In a short circuit a draw-out breaker tries to tip up at the rear. Two stops on it then push up against a 20 × 20 mm steel strut that crosses the cradle. This part holds down one end of that strut.

Datum: the strut's top face, its centre-line, and the side plate's inner face.

- Resist 6 kN upward from the strut: 4 kN a corner, and half as much again if the fault favours one side.
- Bear on the strut's top face. The strut ends 0.5 mm from the side plate.
- Accept the M5 × 30 screw that comes up through the strut, 6 mm from the side plate.
- Locate on the side plate's 6 mm pin, 22 mm above the datum. The pin's foot has a collar 7.5 mm across.
- Stay clear of a window in the plate, 18 mm in front of the centre-line, and of a ledge 46 mm up.
- 6,000 a year, two per cradle.

A fault pushes the strut up, so the cleat sits above it and takes the load in compression. The M5 screw normally carries only the strut's weight, but a fault pulls on it too, as worked out below.

It is a 32 mm length sawn from 12 × 20 mm bright flat in S235, which welds well to the side plate. The 20 mm width matches the strut. The two touch over about 11.5 × 20 mm, less the screw hole, so 6000 N / 210 mm² gives a mean pressure of 29 MPa.

As the strut bends, it may bear on the cleat's inner edge alone, 12 mm off the side plate. That puts 6 kN × 12 mm = 72 N m into the weld. The strut's end also tips down about that edge, by about 0.1 mm at the screw, which can pull an M5 screw of class 8.8 to its yield at 9 kN. Edge and screw are 6 mm apart, so this adds 9 kN × 6 mm = 54 N m, and the weld has to hold 126 N m. Renew both screws after a short circuit.

Weld both 32 mm sides with 4 mm fillets, 2.8 mm in the throat. Leave the lower edge unwelded, as a fillet there would hold the strut off its seat. The two sides have a section modulus of 2 × 2.8 × 32² / 6 = 956 mm³, so the bending stress is 132 MPa. With 34 MPa of shear that makes 136 MPa, against about 208 MPa allowed for fillets on S235.

An 8 mm cross hole fits over the pin's 7.5 mm collar and places the cleat for welding. The cleat can still turn on the pin, so a jig holds its lower face level: 1° would move the thread 0.4 mm, and the screw has only 0.25 mm of play in the strut. The M5 thread is 13 mm deep for the 10 mm of screw that enters it, and ends 5 mm below the cross hole.

The part in CadQuery (millimetres):

```python
"""Strut cleat. Located on a weld pin, and welded to the side plate; the strut bears up against it.

Drawn at its place in the cradle, y to the front and z up: the strut's centre-line is at y = 72 and its top face at z = 324.
x = 0 is the middle of the cleat's thickness, 6 from the side plate's inner face.
"""

import cadquery as cq

STUD_HOLE = {6: 8, 8: 10}
SIDE_WINDOW = (90, 200, 304, 363)
STRUT_Y, STRUT_Z, STRUT_W, CLEAT_T, CLEAT_H = 72, SIDE_WINDOW[2], 20, 12, 32
CLEAT_Z = STRUT_Z + STRUT_W
CLEAT_STUD = (STRUT_Y, CLEAT_Z + CLEAT_H - STRUT_W / 2)
TAPPED_DEPTH = 13

cleat = (
    cq.Workplane("YZ")
    .moveTo(STRUT_Y, CLEAT_Z + CLEAT_H / 2)
    .rect(STRUT_W, CLEAT_H)
    .moveTo(*CLEAT_STUD)
    .circle(STUD_HOLE[6] / 2)
    .extrude(CLEAT_T / 2, both=True)
)
tapped_hole = cq.Workplane("XY", origin=(0, STRUT_Y, CLEAT_Z)).circle(5 / 2).extrude(TAPPED_DEPTH)

result = cleat.cut(tapped_hole)
```
